Each finger of an air gripper needs a locating pin for the customer's jaw. The finger's mounting pad is the datum.

On the jaw's side there is a 5 mm hole that takes a pin of 5 mm, tolerance 0 to −0.03, standing 4 mm above the pad. On the finger's side there is a reamed hole, 4.0 mm in diameter and 6.5 mm deep, with a 0.3 mm chamfer at its mouth.

The jaw is screwed on separately, but assume that the pin alone takes the side force: 83 N in normal use and about 120 N when the finger hits a hard part. Jaws are changed often, so the pin must neither wear nor pull out. Condensate is possible. The yearly need is 3,000.

Frequent jaw changes call for a hard, accurate surface, and condensate for one that resists rust by itself. So the pin is turned from stainless 420, hardened to at least 50 HRC, ground on both diameters and left bright. Blackened C45 would be hard enough, but blackening holds off rust only while it is oiled, and each jaw change wipes the oil away.

Its outer end is 4.985 mm in diameter, in the middle of the tolerance, with a 0.5 mm chamfer to find the jaw's hole. The pressed end is 4.02 mm, giving 0.02 mm of interference. The step between them stops on the pad and sets the 4 mm height without a gauge. At 6 mm the pressed end stays clear of the hole's floor, so the step always seats first.

The weakest place is the 4.02 mm section just inside the hole's chamfer. With 120 N at the far end of the full diameter, 3.8 mm away, the bending stress is 120 × 3.8 / 6.38 = 71 MPa. That is low for the hardened steel.

The model, in CadQuery:

```python
"""Jaw pin. Origin: the shoulder that stops on the jaw pad."""

import cadquery as cq

LEAD = 0.3
PRESS = 0.02
JAW_PIN_D = 5
JAW_PIN_UNDER = 0.03
JAW_PIN_OUT = 4
JAW_SEAT_D, JAW_SEAT = 4, 6  # the pin's pressed end


def half_section(points):
    """The section of a turned piece, from (radius, z) points."""
    return cq.Workplane("XZ").polyline(points).close()


def jaw_pin_section(stock=0):
    """From the jaw's end to the pressed end; stock is left on both ground diameters."""
    head, seat, tip = (JAW_PIN_D - JAW_PIN_UNDER / 2) / 2, (JAW_SEAT_D + PRESS) / 2, JAW_PIN_D / 10
    return [(head - tip, JAW_PIN_OUT), (head + stock, JAW_PIN_OUT - tip - stock), (head + stock, 0),
            (seat + stock, 0), (seat + stock, LEAD + stock - JAW_SEAT), (seat - LEAD, -JAW_SEAT)]


# stainless 420, hardened to at least 50 HRC, ground on both diameters and left bright
pin = half_section([(0, JAW_PIN_OUT), *jaw_pin_section(), (0, -JAW_SEAT)]).revolve(360, (0, 0, 0), (0, 1, 0))

result = pin
```
